Design the bracket that holds the side panels of a field robot's body off its welded frame, and through which cables pass. We need 480 a year.

Datum: the frame's outer face, at the bracket's mid-height.
- Frame: two steel tubes with flat outer faces, one from 61 to 101 mm below the datum, one from 81 to 121 mm above it.
- Panels: their backs lie 63 mm outboard. Two panels meet at some brackets with a 3 mm gap. Each has M5 screws 14 mm from its edge, 75 mm above and below the datum. Only the outside can be reached.
- Cables: two round sockets with M30 threads and nuts 36 mm across flats, or two grommets for the same holes. Their axes run along the frame, 28 mm outboard, 22 mm above and below the datum.
- Loads: panel weight, and a hand's pull on the plugs.
- Wet and muddy.

One angle does both jobs: a web that stands out from the frame and takes the sockets, and a flange that lies behind the panels. Mild steel welds straight to the tubes.

The sheet is 4 mm thick, so that M5 threads can be tapped in the flange with five turns, and no loose nut is needed behind a panel. The web is 192 mm high and overlaps both tubes. The flange is 56 mm wide and has two rows of threads, 14 and 45 mm from the web's face. Those are the 14 mm edge distances of two panels with their 3 mm gap between them, so one shape serves a joint or an end.

Two 30.4 mm holes take sockets or grommets. At 44 mm apart, the nuts, 41.6 mm over their corners, clear each other. The piece is laser cut, bent once, drilled and tapped, and is coated with the frame. The holes for the threads are drilled after the bend, since those of the near row end only 4 mm from it and would be pulled out of round.

The model, in build123d:

```python
"""Rib. Carries the side panels; its two holes take sockets, or cables in grommets. The web's outer face is x = 0, the frame's outer face is y = 255, and the mid-height is z = 0."""

import math
from build123d import *

FRAME_Y = 255
SKIN = 2
RIB_T = 4
SIDE_Y = 320
PANEL_GAP = 3
PANEL_EDGE = 14
RIB_H = 192
RIB_FLANGE = 56
PANEL_ROW = 75
SOCKET_Y, SOCKET_D, LEG_PLUGS = 283, 30, {"Power": (22, 30, 24, 24), "Bus": (-22, 20, 44, 14)}  # above the rib's middle, coupling thread, reach and diameter of the angled head
FOOT = (Align.CENTER, Align.CENTER, Align.MIN)


def holes(mouths, way, d, depth):
    """Plain holes that go from their mouths along way."""
    with Locations(*[Plane(m, z_dir=way).location for m in mouths]):
        Cylinder(d / 2, depth, align=FOOT, mode=Mode.SUBTRACT)


def folded(facets, thickness, radius, seam=0.25):
    """Sheet bent to these outer faces. The first lies flat, its corners counterclockwise seen from outside;
    each other one is bent from the first before it that shares an edge with it. Where others meet, a seam is left."""
    facets = [[Vector(p) for p in f] for f in facets]
    sides = lambda f: list(zip(f, f[1:] + f[:1]))
    key = lambda a, b: tuple(round(v, 3) for v in (*a, *b))
    owner, bends = {key(a, b): 0 for a, b in sides(facets[0])}, {}
    for i in range(1, len(facets)):
        shared = [(owner[key(p, q)], p is a) for a, b in sides(facets[i]) for p, q in ((a, b), (b, a)) if key(p, q) in owner]
        bends[i], same_way = min(shared)
        facets[i] = facets[i][::-1] if same_way else facets[i]
        owner.update({key(a, b): i for a, b in sides(facets[i])})
    normals = [sum((a.cross(b) for a, b in sides(f)), Vector()).normalized() for f in facets]
    solids, ends = [], {}
    for i, (facet, normal) in enumerate(zip(facets, normals)):
        lines = []
        for a, b in sides(facet):
            j, along = owner.get(key(b, a)), (b - a).normalized()
            half = 0 if j is None else math.tan(math.radians(normal.get_angle(normals[j])) / 2)
            back = 0 if j is None else (radius + thickness) * half if bends.get(i) == j or bends.get(j) == i else thickness * half + seam
            lines.append((a + normal.cross(along) * back, along, j))
        corners = [q + e * ((p - q).dot(normal.cross(d)) / e.dot(normal.cross(d))) if d.cross(e).length > 1e-6 else q for (p, d, _), (q, e, _) in zip(lines[-1:] + lines, lines)]
        ends.update({(i, line[2]): side for line, side in zip(lines, sides(corners))})
        solids.append(Solid.extrude(Face(Wire.make_polygon(corners)), normal * -thickness))
    for child, parent in bends.items():
        (a, b), (c, d), normal = ends[parent, child], ends[child, parent], normals[parent]
        along = (b - a).normalized()
        a, b = a + along * max((d - a).dot(along), 0), b + along * min((c - b).dot(along), 0)
        others = [p for other, mate in bends.items() if other != child for p in (*ends[mate, other], *ends[other, mate])]
        a, b = (p + along * s * thickness * any((p - q).length < 3 * thickness for q in others) for p, s in ((a, 1), (b, -1)))  # reliefs where two bends meet
        edge = Face(Wire.make_polygon([a, b, b - normal * thickness, a - normal * thickness]))
        solids.append(Solid.revolve(edge, normal.get_angle(normals[child]), Axis(a - normal * (radius + thickness), along)))
    return solids[0].fuse(*solids[1:], tol=1e-4).clean()


y, h = SIDE_Y - SKIN, RIB_H / 2
web = [(0, FRAME_Y, -h), (0, y, -h), (0, y, h), (0, FRAME_Y, h)]
flange = [(0, y, -h), (0, y, h), (-RIB_FLANGE, y, h), (-RIB_FLANGE, y, -h)]
with BuildPart() as rib:
    add(folded([web, flange], RIB_T, RIB_T))
    holes([(0, SOCKET_Y, dz) for dz, *_ in LEG_PLUGS.values()], (-1, 0, 0), SOCKET_D + 0.4, RIB_T)
    holes([(-x, y, s * PANEL_ROW) for x in (PANEL_EDGE, 3 * PANEL_EDGE + PANEL_GAP) for s in (1, -1)], (0, -1, 0), 5, RIB_T)

result = rib.part
```
